A servo's third gear carries nearly the full output load at up to 190 rpm. It runs on a fixed 1.5 mm steel pin and rests on the gear below, whose top is our zero height.

Driver: 9 teeth, module 0.45, 20°, 5.25 mm over the tips, 0.8 thick, 9.15 mm away, from +4.95 to +8.05; ratio 31:9, 31 N at stall. Driven: 30 teeth, module 0.55, 17.2 mm over the tips, 11 mm away on the other side, from +0.15 to +4.95; ratio 3:1, 72 N.

Mind three things. The driver's large lower wheel, 15.55 mm across, tops out at −0.15. The driven gear's shaft is 6.8 mm thick above its wheel. A fixed boss, 4 mm wide, comes down round the pin to +6.55, while the rest of the cover over this gear stays above +8.35. Grease and damp. 60,000 a year.

At 72 N over a 4.7 mm face the pinion's teeth see 72 / (4.7 × 0.55) = 28 MPa, about 93 with form and notch. That rules out acetal, which yields at 65. Damp PA6-GF30 bears about 110, so the gear is moulded in that, with rounded roots; the margin at stall is small.

The ten-tooth pinion sits below and the 31-tooth wheel above. The wheel is 14.8 mm over its tips and passes the driven shaft with 0.2 mm to spare. A smooth hub, 2.5 mm wide and 0.2 high, carries the thrust. It is too narrow to reach over the large wheel beside it, and lifts the pinion's teeth 0.35 mm over that wheel when the gear rests.

A well 1.6 mm deep takes the fixed boss and still leaves 6.4 mm of bore, at 1.54 mm. A ring groove of the same depth cores the wheel, so that it has no thick mass to sink.

CAD program (FreeCAD, mm):

```python
"""Third gear. A smooth thrust hub and a wide pinion, under a wheel that is cored from above and has a well for the cover's boss; z = 0 is the hub's underside, drawn 0.05 above the brief's zero for thrust play"""

import math

import FreeCAD as App
import Part
from FreeCAD import Vector

ROOT_R = 0.4  # inside corners
TIP_ROOM = 0.25  # between tip and root, in modules


class Mesh:
    def __init__(self, module, pinion, wheel, centres, pinion_tip, wheel_tip, thickness, backlash, pinion_room=TIP_ROOM):
        self.module = module
        self.pinion = pinion
        self.wheel = wheel
        self.centres = centres
        self.pinion_tip = pinion_tip
        self.wheel_tip = wheel_tip
        self.thickness = thickness
        self.backlash = backlash
        self.pinion_room = pinion_room


OUTPUT_CENTRES = 11
PIN_CENTRES = 9.15
MESH_3 = Mesh(0.45, 9, 31, PIN_CENTRES, 5.25, 14.8, 0.8, 0.06, 0.3)
MESH_4 = Mesh(0.55, 10, 30, OUTPUT_CENTRES, 6.7, 17.2, 0.91, 0.06, 0.35)
PRESSURE_ANGLE = 20
RUN_PLAY = 0.04
THRUST_PLAY = 0.05
SMALL_LEAD_IN = 0.2
PINION_1_TOP = 26.05
WHEEL_3_Z, PINION_3_Z = (31.4, 34.1), 26.3
THRUST_HUB_D, WELL_D, HUB_3_D, RIM_3_D, RECESS_3 = 2.5, 4.6, 7, 10.4, 1.6  # of the third gear
PIN_D = 1.5
GEAR_BORE = PIN_D + RUN_PLAY


def polar(r, angle):
    return Vector(r * math.cos(angle), r * math.sin(angle), 0)


def involute(angle):
    return math.tan(angle) - angle


def spline(points):
    curve = Part.BSplineCurve()
    curve.interpolate(points)
    return curve.toShape()


def teeth(module, count, tip, root, thickness, turn):
    """Involute teeth between two radii, with fully rounded roots; one tooth lies on +x, or that many pitches on."""
    alpha, pitch = math.radians(PRESSURE_ANGLE), 2 * math.pi / count
    base, foot = module * count / 2 * math.cos(alpha), root

    def roll(r):
        return math.acos(min(base / r, 1))

    def half_angle(r):
        return thickness / (module * count) + involute(alpha) - involute(roll(r))

    # The foot of the flank is where the root's arc runs into it without a corner.
    for _ in range(30):
        gap = pitch / 2 - half_angle(foot)
        foot = (foot + root / (math.cos(gap) - math.sin(gap) * math.tan((math.pi / 2 - gap - roll(foot)) / 2))) / 2

    radii = [foot + (tip - foot) * (k / 6) ** 1.5 for k in range(7)]
    edges = []
    for k in range(count):
        middle = (k + turn) * pitch
        rising = [polar(r, middle - half_angle(r)) for r in radii]
        falling = [polar(r, middle + half_angle(r)) for r in reversed(radii)]
        edges += [
            spline(rising),
            Part.Arc(rising[-1], polar(tip, middle), falling[0]).toShape(),
            spline(falling),
            Part.Arc(falling[-1], polar(root, middle + pitch / 2), polar(foot, middle + pitch - half_angle(foot))).toShape(),
        ]
    return Part.Face(Part.Wire(edges))


def pinion_of(mesh):
    root = mesh.centres - mesh.wheel_tip / 2 - mesh.pinion_room * mesh.module
    return teeth(mesh.module, mesh.pinion, mesh.pinion_tip / 2, root, mesh.thickness, 0)


def wheel_of(mesh, turn=0):
    """Its teeth take what the pinion's and the backlash leave of the pitch, at these centres."""
    alpha, span_d = math.radians(PRESSURE_ANGLE), mesh.module * (mesh.pinion + mesh.wheel)
    working = math.acos(span_d * math.cos(alpha) / (2 * mesh.centres))
    thickness = math.pi * mesh.module + span_d * (involute(working) - involute(alpha)) - mesh.thickness - mesh.backlash
    root = mesh.centres - mesh.pinion_tip / 2 - TIP_ROOM * mesh.module
    return teeth(mesh.module, mesh.wheel, mesh.wheel_tip / 2, root, thickness, turn)


def ring_groove(inner_d, outer_d, mouth, floor):
    """A drafted groove that cores a wheel, from its face down to its web."""
    base, depth = Vector(0, 0, floor), mouth - floor
    outer = Part.makeCone(outer_d / 2 - 0.1, outer_d / 2, depth, base)
    inner = Part.makeCone(inner_d / 2 + 0.1, inner_d / 2, depth, base)
    groove = outer.cut(inner)
    return groove.makeFillet(ROOT_R, [e for e in groove.Edges if abs(e.CenterOfMass.z - floor) < 1e-4])


def pin_socket(d, depth):
    """A plain bore from z = 0 upward, with its lead-in"""
    bore = Part.makeCylinder(d / 2, depth)
    return bore.fuse(Part.makeCone(d / 2 + SMALL_LEAD_IN, d / 2, SMALL_LEAD_IN))


z0 = PINION_1_TOP + THRUST_PLAY
hub, under, height = PINION_3_Z - z0, WHEEL_3_Z[0] - z0, WHEEL_3_Z[1] - z0

pinion = pinion_of(MESH_4).translated(Vector(0, 0, hub)).extrude(Vector(0, 0, under - hub))
wheel = wheel_of(MESH_3).translated(Vector(0, 0, under)).extrude(Vector(0, 0, height - under))
gear = Part.makeCylinder(THRUST_HUB_D / 2, hub).fuse(pinion).fuse(wheel).removeSplitter()

gear = gear.cut(ring_groove(HUB_3_D, RIM_3_D, height, height - RECESS_3))
gear = gear.cut(Part.makeCone(WELL_D / 2 - 0.1, WELL_D / 2, RECESS_3, Vector(0, 0, height - RECESS_3)))
gear = gear.cut(pin_socket(GEAR_BORE, height))

result = gear
Part.show(result)
```
